- Job: the dark, smooth outer face of an analyser's swing-up door. It hides the screw holes of the door carrier behind it.
- Datum, in mm: x from the middle, y back from the front plane, z from the bench.
- Carrier behind: its face is flat at y 5 up to z 229, then curves back on radius 1295, in one direction only.
- Carrier's top strip: x ±179, lower edge at z 471.
- Surrounding trim: sides at x ±201, lower edge at z 209, upper edge at z 467.5, upper corners of radius 11.5. Between x ±180 the opening continues up to the strip.
- Handle: clamped on the front by M4 screws from behind at x ±90, z 220.5; pulled with up to 30 N.
- Room: 5 mm in front of the carrier.
- Environment: knocks from hands and labware, wiping with 70% ethanol.
- Quantity: 100 a year.

The face curves one way only, so it can be made from flat sheet without a mould. I choose 3 mm polycarbonate, which survives knocks. It is cut flat and bent hot over a form, so that it lies on the carrier without pulling at the glue. The sheet is coloured dark right through. Polycarbonate bears brief wiping with 70% ethanol if it is not under stress, and bending it hot keeps the stress low.

The back follows the carrier: flat to z 229, then radius 1295 mm. With 3 mm of sheet the front has radius 1298 mm and lies 2 mm inside the room allowed.

The outline is 399 mm wide and leaves 1.5 mm to the trim at the sides and shoulders, and 1 mm at the bottom. The upper corners have a 10 mm radius, so the 1.5 mm gap runs evenly round the trim's 11.5 mm. A tongue 358 mm wide rises to z 470.7, 0.3 mm below the strip.

Two 5 mm holes pass the handle's M4 screws.

The part in CadQuery (millimetres):

```python
"""Door skin."""

import math

import cadquery as cq

HALF, TOP = 220, 497
SILL = 209
BOW_Z, BOW_R = 229, 1300  # above BOW_Z the front leans back on this radius
DOOR_X, STRIP_X, STRIP_Z, SHOULDER_Z, DOOR_R = 199.5, 179, 471, 466, 10
SKIN_IN = 2
SKIN_T = 3
HANDLE_Z = 220.5
HANDLE_SCREWS = (-90, 90)
ROOM = 100


def row(values, v=0):
    return [(u, v) for u in values]


def patch(u, v):
    """A block behind the front plane, within a rectangle seen from the front."""
    return (
        cq.Workplane("XZ")
        .center(sum(u) / 2, sum(v) / 2)
        .rect(u[1] - u[0], v[1] - v[0])
        .extrude(-ROOM)
    )


def bow_point(z, depth):
    """The point (y, z) of the bow at this depth behind the front."""
    return BOW_R - math.sqrt((BOW_R - depth) ** 2 - (z - BOW_Z) ** 2), z


def behind_front(depth):
    """All that lies deeper than this behind the bowed front."""
    return (
        cq.Workplane("YZ")
        .moveTo(depth, 0)
        .lineTo(depth, BOW_Z)
        .threePointArc(bow_point((BOW_Z + TOP) / 2, depth), bow_point(TOP, depth))
        .lineTo(ROOM, TOP)
        .lineTo(ROOM, 0)
        .close()
        .extrude(HALF + 10, both=True)
    )


def door_block(shoulder, top):
    screws = (
        cq.Workplane("XZ")
        .pushPoints(row(HANDLE_SCREWS, HANDLE_Z))
        .circle(5 / 2)
        .extrude(-ROOM)
    )
    return (
        patch((-DOOR_X, DOOR_X), (SILL + 1, shoulder))
        .edges("|Y")
        .fillet(DOOR_R)
        .union(patch((-STRIP_X, STRIP_X), (shoulder - 1, top)))
        .cut(screws)
    )


layer = door_block(SHOULDER_Z, STRIP_Z - 0.3).intersect(behind_front(SKIN_IN))
front = layer.faces().filter(lambda f: f.Area() > 1000 and f.normalAt().y < -0.9)
flat, bow = [face.thicken(-SKIN_T) for face in front.vals()]

result = cq.Workplane(obj=flat).union(cq.Workplane(obj=bow))
```
